The tilt reducer of a robot's wrist needs a cover on its outer side to keep grease in and dust and water out. It moves with the wrist and gets knocked now and then.

Measure outward from the reducer's flange. The flange is 182 across, and ten M8 screws on a 160 circle pass through it into the wrist body. The same screws must hold the cover, so their clamping force, which also secures the reducer against 1,030 N m, goes through it. Inside that circle the reducer has a 136 spigot, 14 high, with a 2 mm O-ring at 6. Its end, 120 across, rises to 17 and partly turns. Grease is changed from outside through an M10 x 1 plug with an 8 mm thread. Make 600 a year.

Because the reducer's screws clamp through this cover, its rim must be solid metal, not a thin lid. It is an A356 sand casting, hardened to T6 and milled from both sides, which keeps weight off the wrist.

The rim is 182 across, flush with the flange. Each screw head sits in a counterbore with 9 mm of aluminium under it. A 136 bore, 15 deep, centres the cover on the spigot and closes on the O-ring; a 20° ramp, 2 long, leads the ring in.

From the rim the outside rises as a cone, then by a small slanted step to a flat top at 34.5. Inside, the roof is at 25 over the middle, 8 above the reducer's end, and slopes down to clear the end's edge by nearly 3.

The middle is 9.5 thick, enough to thread the grease plug without a boss.

The part in FreeCAD (millimetres):

```python
"""Round cover."""

import math
import FreeCAD as App
import Part
from FreeCAD import Vector

STOCK = 3                   # on the machined faces of castings
RAMP = 20                   # degrees, on the lead-ins of seals, and of bearings that go in blind
CLEAR = {8: 9}


def polar(radius, angle, at=(0, 0)):
    return (at[0] + radius * math.cos(math.radians(angle)), at[1] + radius * math.sin(math.radians(angle)))


def ring(circle, angles, at=(0, 0)):
    return [polar(circle / 2, a, at) for a in angles]


def outline(corners):
    """A face through corners (u, v) or (u, v, radius)."""
    points = [Vector(c[0], 0, c[1]) for c in corners]
    edges = []
    start = points[0]
    for i in range(1, len(corners)):
        p = points[i]
        if len(corners[i]) == 3:
            radius = corners[i][2]
            back = (points[i - 1] - p).normalize()
            ahead = (points[(i + 1) % len(points)] - p).normalize()
            half = back.getAngle(ahead) / 2
            length = radius / math.tan(half)
            middle = p + (back + ahead).normalize() * (radius / math.sin(half) - radius)
            first, last = p + back * length, p + ahead * length
            edges.append(Part.LineSegment(start, first).toShape())
            edges.append(Part.Arc(first, middle, last).toShape())
            start = last
        else:
            edges.append(Part.LineSegment(start, p).toShape())
            start = p
    edges.append(Part.LineSegment(start, points[0]).toShape())
    return Part.Face(Part.Wire(edges))


def spun(corners):
    """A body of revolution through corners (radius, level) or (radius, level, fillet)."""
    return outline(corners).revolve(Vector(0, 0, 0), Vector(0, 0, 1), 360)


def flare(length):
    return length * math.tan(math.radians(RAMP))


def sunk_holes(level, spots, d, depth, sunk):
    """The room that holes from above take away. sunk: a counterbore (diameter, depth)."""
    tools = []
    for x, y in spots:
        tools.append(Part.makeCylinder(d / 2, depth + 0.5, Vector(x, y, level - depth)))
        tools.append(Part.makeCylinder(sunk[0] / 2, sunk[1] + 0.5, Vector(x, y, level - sunk[1])))
    return tools


RING_R = 91
ROUND_COVER = [(0, 25), (44, 25, 6), (65, 18, 2), (66, -STOCK), (RING_R, -STOCK), (RING_R - 0.5, 13, 3), (42, 32), (40, 34.5, 1), (0, 34.5)]


def make_round_cover():
    joint_face = Part.makeCylinder(188 / 2, STOCK + 1, Vector(0, 0, -STOCK - 1))
    r, ramp = 136 / 2, 2
    rim = r + flare(ramp)
    pilot = spun([(0, 15), (r, 15), (r, ramp), (rim, 0), (rim, -0.2), (0, -0.2)])
    cover_screws = sunk_holes(21, ring(160, range(0, 360, 36)), CLEAR[8], 22, (14, 12))
    grease_port = sunk_holes(34.5, [(0, -24)], 10, 12, (16, 2))
    gate_pad = Part.makeBox(21, 48, 15, Vector(RING_R - 1, -24, -1))

    piece = spun(ROUND_COVER)
    for tool in [joint_face, pilot, *cover_screws, *grease_port, gate_pad]:
        piece = piece.cut(tool)
    return piece.removeSplitter()


result = make_round_cover()
Part.show(result)
```
